The front left arm of a folding quadcopter is split level along its motor's axis. This is the top half. Measure inboard from the rotor axis and up from the split, in mm.

- Motor: 7 x 16 can on the split, front face 8.6 inboard. It gives off about 1 W.
- Rotor: gear 12.2 across in the pod; upper bush 5.2 across, from 4 to 6.3 up. The propeller's stem starts 9 up.
- Lower half: screw holes 7.4 inboard, 4.9 to each side; a 1.5 peg 28.8 inboard, 2.3 forward, rising 1.8; three tabs round the rotor axis, between 12.7 and 14.5 across, rising 0.7 into the pod to centre this half.
- Body: a 4 mm pivot pin, 36.1 inboard and 3.3 rearward, reaches from 4.9 down to 2.3 up. A roof lies 4.9 up.
- A leaf spring, underside 2.15 up, has a 1 mm tooth, 6.6 from the pivot toward the body's middle, with flanks of 62° and 30°. It must hold the arm open and, after 94° of backward swing, folded.
- Rotor lift 0.44 N; hand force at the pod about 3 N.
- 100,000 a year.

The half has to locate a motor, a bush and a pivot in one piece, which suits an ABS injection moulding with 1.1 mm walls.

At the root a boss 7.4 mm across gives the body's pin a 4.1 mm bearing, 2.6 mm long, and leaves the space below it free for the leads. Beside it stands the cam, a 94° sector of 6.5 mm radius and 2 mm height. The spring's tooth drops off one end when the arm is open and off the other when it is folded.

The motor lies in ribbed cradles. The one beside the screws is 6.9 mm across and clamps the can; the others are 7.1 mm and only guide it. Six small ribs, 5.12 mm across their crests, grip the bush.

Three slots over the motor and three holes in the pod let air through. A collar round the shaft ends 8.6 mm up, 0.4 mm under the propeller's stem.

The part in CadQuery (millimetres):

```python
"""Front left arm upper."""

import math
import cadquery as cq

WALL = 1.1
DRAFT = 1.0
RIB_DRAFT = 0.6
RIB = 1.0
GAP = 0.1  # between mouldings that meet at a seam
PILOT_D = 1.1
PEG_D = 1.5
ARM_W, ARM_H = 9.4, 9.6
ARM_EDGE_R = 0.5
POD_D = 16.8
POD_STEPS = [(7.4, 5.9), (6.4, 7.4)]  # (radius, height)
POD_H = POD_STEPS[-1][1]
POD_HOLE_R, POD_HOLE_D, POD_HOLE_STEP = 4.75, 1.9, 58
POD_BROW = [(-2, 5.8, 0), (0.6, 7.7, 0), (9, 7.7, 0)]  # where the upper step is as wide as the lower one
COLLAR_D, COLLAR_FOOT_D, COLLAR_H = 4.9, 6.2, 1.2
ARM_SCREW = (-7.4, 4.9)
ARM_BOSS_D = 3.4
ARM_PEG, PEG_BOSS_D = (-28.8, 2.3), 3.6  # keys the halves together at the root
VENTS_X = (-12, -17, -22)
VENT_L, VENT_W = 6, 1.9
FRONT_ROTOR, FRONT_SWEEP = (55.1, 47.4), 6
FRONT_PIVOT, FRONT_FOLD = (19.5, 40.3), 94
FRONT_ROOT = [(-32.6, ARM_W / 2, 12), (-41.6, -2.6, 3.6), (-37, -8.8, 3.6), (-29, -ARM_W / 2, 12)]
PLAY = 0.1  # along an axis
SNUG = 0.1  # on the diameter of an arm's bearing, which a spring keeps to one side
LEAD_IN = 0.3
PIVOT_D, PIVOT_L = 4, 2.6  # a front arm turns on a pin of the upper body and on a stub of its own
LOBE_R, LOBE_H = 6.5, 2  # its detent cam
SPRING_W = 7.5
TOOTH_H = 1
OPEN_FLANK, FOLDED_FLANK = 62, 30  # the steep flank holds the arm open, with about 3 N at the pod
CAM_GAP, PRELOAD = 0.15, 0.2  # under the straight spring; how far the notch's flank keeps it lifted
MOTOR_D = 7
MOTOR_L = 16
MOTOR_X = -8.6
CRADLES_X = (-8.9, -14.5, -19.5)
SHAFT_D = 2
BUSH_D = 5.2
BUSH_L = 2.3
BUSH_Z = 4
MOTOR_CRUSH, BUSH_CRUSH, CRUSH_W = 0.1, 0.08, 0.4  # on ribs


def tan(angle):
    return math.tan(math.radians(angle))


def rect(x0, x1, y0, y1, r=0):
    return [(x0, y0, r), (x1, y0, r), (x1, y1, r), (x0, y1, r)]


def outline(corners, z=0, inset=0):
    """A level wire through corners (x, y, radius), moved inward by inset."""
    points = [cq.Vector(x, y, z) for x, y, _ in corners]
    hand = math.copysign(1, sum(a.cross(b).z for a, b in zip(points, points[1:] + points[:1])))
    turns = []
    for k, point in enumerate(points):
        come = (point - points[k - 1]).normalized()
        go = (points[(k + 1) % len(points)] - point).normalized()
        bend = math.atan2(come.cross(go).z, come.dot(go))
        inward = cq.Vector(-come.y - go.y, come.x + go.x, 0).normalized() * hand
        corner = point + inward * (inset / math.cos(bend / 2))
        convex = math.copysign(1, bend * hand)
        r = max(corners[k][2] - inset * convex, 0.2) if corners[k][2] else 0
        reach = r * abs(math.tan(bend / 2))
        middle = corner + inward * (convex * r * (1 / math.cos(bend / 2) - 1))
        turns.append((corner - come * reach, middle, corner + go * reach, r))
    edges = []
    for k, (start, middle, end, r) in enumerate(turns):
        if r:
            edges.append(cq.Edge.makeThreePointArc(start, middle, end))
        edges.append(cq.Edge.makeLine(end, turns[(k + 1) % len(turns)][0]))
    return cq.Wire.assembleEdges(edges)


def prism(corners, z0, z1, draft=0, inset=0):
    """The outline at z0, drawn in by the draft on its way to z1."""
    low = outline(corners, z0, inset)
    if not draft:
        return cq.Workplane(obj=low).toPending().extrude(z1 - z0)
    high = outline(corners, z1, inset + abs(z1 - z0) * tan(draft))
    return cq.Workplane(obj=cq.Solid.makeLoft([low, high], True))


def post(at, d, z0, z1, draft):
    """A round post or hole, d across at z0 and drawn in by the draft on its way to z1."""
    high = abs(z1 - z0)
    cone = cq.Solid.makeCone(d / 2, d / 2 - high * tan(draft), high, cq.Vector(*at, z0), cq.Vector(0, 0, z1 - z0))
    return cq.Workplane(obj=cone)


def turned(profile):
    """A profile (radius, height, corner radius) revolved about Z."""
    wire = outline([(*p, 0)[:3] for p in profile])
    return (
        cq.Workplane(obj=wire).toPending()
        .revolve(360, (0, 0, 0), (0, 1, 0))
        .rotate((0, 0, 0), (1, 0, 0), 90)
    )


ARM_PLACE = cq.Location((*FRONT_ROTOR, 0), (0, 0, 1), FRONT_SWEEP)
PIVOT_IN_ARM = (ARM_PLACE.inverse * cq.Location((*FRONT_PIVOT, 0))).toTuple()[0][:2]
ARM_PLAN = [(0, ARM_W / 2, 0), *FRONT_ROOT, (0, -ARM_W / 2, 0)]
ARM_SCREWS = [ARM_SCREW, (ARM_SCREW[0], -ARM_SCREW[1])]


def arm_skin():
    plan = (
        prism(ARM_PLAN, 0, 1)
        .union(cq.Workplane().circle(POD_D / 2).extrude(1))
        .union(cq.Workplane().pushPoints(ARM_SCREWS).circle(ARM_BOSS_D / 2).extrude(1))
        .edges("|Z").edges(cq.selectors.BoxSelector((-10, -9, -1), (-4, 9, 2)))
        .fillet(0.8)
    )
    (r1, z1), (r2, z2) = POD_STEPS
    return (
        plan.faces("<Z").wires().toPending()
        .extrude(ARM_H / 2, combine=False, taper=DRAFT)
        .faces(">Z").edges().fillet(ARM_EDGE_R)
        .union(turned([(0, 4), (r1, 4), (r1 - 0.05, z1, 0.4), (r2, z1), (r2 - 0.05, z2, 0.4), (0, z2)]))
    )


def arm_room():
    """The pod with the ribbed seat of a bush, the motor's channel with its cradles and end stop, and the root's bosses."""
    (r1, z1), (r2, z2) = POD_STEPS
    high, tail, crest = ARM_H / 2 - WALL, MOTOR_X - MOTOR_L - PLAY, (BUSH_D - BUSH_CRUSH) / 2
    (x, y), r = ARM_PEG, PEG_BOSS_D / 2
    room = (
        prism(ARM_PLAN, -1, high, DRAFT, WALL)
        .cut(post(PIVOT_IN_ARM, 7.4, ARM_H / 2 - PIVOT_L, 9, -DRAFT))
        .cut(prism(rect(x - r, x + r, y - r, 9, r - 0.05), -1, 9, -RIB_DRAFT))
        .cut(prism(rect(MOTOR_X, 1, -5, 5), -2, 5))
    )
    for x in (*CRADLES_X, tail - 0.55):
        room = room.cut(prism(rect(x - RIB / 2, x + RIB / 2, -9, 9), -1, 5, -RIB_DRAFT))

    loose, tight, change = (MOTOR_D + PLAY) / 2, (MOTOR_D - MOTOR_CRUSH) / 2, CRADLES_X[0] - 2  # the cradle beside the screws clamps the motor
    motor = (
        cq.Workplane("XZ")
        .polyline([
            (tail - 1.5, 0), (tail - 1.5, 2.4), (tail, 2.4), (tail, loose), (change, loose),
            (change, tight), (MOTOR_X, tight), (MOTOR_X, 1.8), (-6, 1.8), (-6, 0),
        ])
        .close()
        .revolve(360, (0, 0, 0), (1, 0, 0))
    )
    pod = turned([
        (0, -1), (POD_D / 2 - WALL, -1), (POD_D / 2 - WALL - 0.06, high - 1), (r1 - WALL, high),
        (r1 - WALL - 0.05, z1 - WALL), (r2 - WALL, z1 - WALL), (r2 - WALL - 0.05, z2 - WALL),
        (BUSH_D / 2 + 1.12, z2 - WALL), (BUSH_D / 2 + 1.1, BUSH_Z + 0.2), (crest + 0.2, BUSH_Z + 0.2),
        (crest, BUSH_Z + 0.5), (crest, BUSH_Z + BUSH_L), (0, BUSH_Z + BUSH_L),
    ])
    bush = cq.Workplane(origin=(0, 0, BUSH_Z)).circle((BUSH_D + PLAY) / 2).extrude(BUSH_L)
    for angle in (0, 60, 120):
        rib = cq.Workplane().box(10, CRUSH_W, 9, centered=(True, True, False))
        bush = bush.cut(rib.rotate((0, 0, 0), (0, 0, 1), angle))
    peg_hole = cq.Workplane(origin=(*ARM_PEG, -1)).circle((PEG_D + SNUG) / 2).extrude(high + 1)
    return room.union(motor).union(pod).union(bush).union(peg_hole)


def detent_notch(folded):
    """The notch that the tooth of a detent spring drops into, about that tooth. One flank bears, and presses the arm to its stop."""
    side, slope = (-1, tan(FOLDED_FLANK)) if folded else (1, tan(OPEN_FLANK))
    floor, high = -TOOTH_H - 0.05, 1.5
    foot = (floor + TOOTH_H - PRELOAD) / slope
    corners = [(foot + high / slope, floor + high), (foot, floor), (foot - 0.5, floor), (foot - 0.5 - high, floor + high)]
    return cq.Workplane("XZ").polyline([(side * x, z) for x, z in corners]).close().extrude(SPRING_W, both=True)


def lobe():
    """The cam on the root of a front arm: the tooth drops off one end when the arm is open, and off the other when it is folded."""
    cam = (
        cq.Workplane()
        .cylinder(LOBE_H, LOBE_R, angle=FRONT_FOLD, centered=(True, True, False))
        .rotate((0, 0, 0), (0, 0, 1), 180)
    )
    for folded, turn in ((False, 0), (True, FRONT_FOLD)):
        notch = (
            detent_notch(folded)
            .rotate((0, 0, 0), (0, 0, 1), -90)
            .translate((-LOBE_R - GAP, 0, LOBE_H + CAM_GAP))
            .rotate((0, 0, 0), (0, 0, 1), turn)
        )
        cam = cam.cut(notch)
    return cam.rotate((0, 0, 0), (0, 0, 1), -FRONT_SWEEP).translate((*PIVOT_IN_ARM, 0))


def arm_half():
    """The upper half of a right arm, drawn above the seam."""
    rim = POD_D / 2
    half = arm_skin().union(lobe())
    # the guard mount on the pod's outer wall
    for y in (-2.1, 2.1):
        half = half.union(prism(rect(rim - 0.9, rim + 0.5, y - 0.5, y + 0.5, 0.3), 0, 2.4, 4))
    half = half.union(prism(rect(rim - 0.5, rim + 0.5, -2, 2), 0, 0.9))

    collar = turned([
        (0, POD_H), (COLLAR_FOOT_D / 2, POD_H), (COLLAR_D / 2 + 0.05, POD_H + 0.2, 0.4),
        (COLLAR_D / 2, POD_H + COLLAR_H, 0.3), (0, POD_H + COLLAR_H),
    ])
    brow = (
        post((0, 0), 2 * POD_STEPS[0][0] - 0.2, 5, POD_H, DRAFT)
        .intersect(prism([*POD_BROW, *((x, -y, r) for x, y, r in reversed(POD_BROW))], 4, 9))
        .faces(">Z").edges().fillet(0.4)
    )
    half = half.union(collar).union(brow).cut(arm_room())
    half = half.cut(cq.Workplane().pushPoints(ARM_SCREWS).circle(PILOT_D / 2).extrude(ARM_H / 2 - 0.95))

    # vents, and the holes of the pivot and the pod
    for x in VENTS_X:
        vent = rect(x - VENT_W / 2, x + VENT_W / 2, -VENT_L / 2, VENT_L / 2, VENT_W / 2 - 0.02)
        half = half.cut(prism(vent, ARM_H / 2 - WALL - 0.2, ARM_H))
    pod_top = cq.Workplane(origin=(0, 0, POD_H - WALL - 0.2))
    return (
        half
        .cut(cq.Workplane(origin=(*PIVOT_IN_ARM, 0)).circle((PIVOT_D + SNUG) / 2).extrude(9))
        .cut(post(PIVOT_IN_ARM, PIVOT_D + SNUG + 2 * LEAD_IN * tan(30), ARM_H / 2, ARM_H / 2 - 1, 30))
        .cut(
            pod_top.polarArray(POD_HOLE_R, -POD_HOLE_STEP, POD_HOLE_STEP, 3, fill=False)
            .circle(POD_HOLE_D / 2).extrude(3)
        )
        .cut(pod_top.circle((SHAFT_D + 0.5) / 2).extrude(3))
    )


result = arm_half().mirror("XZ")
```
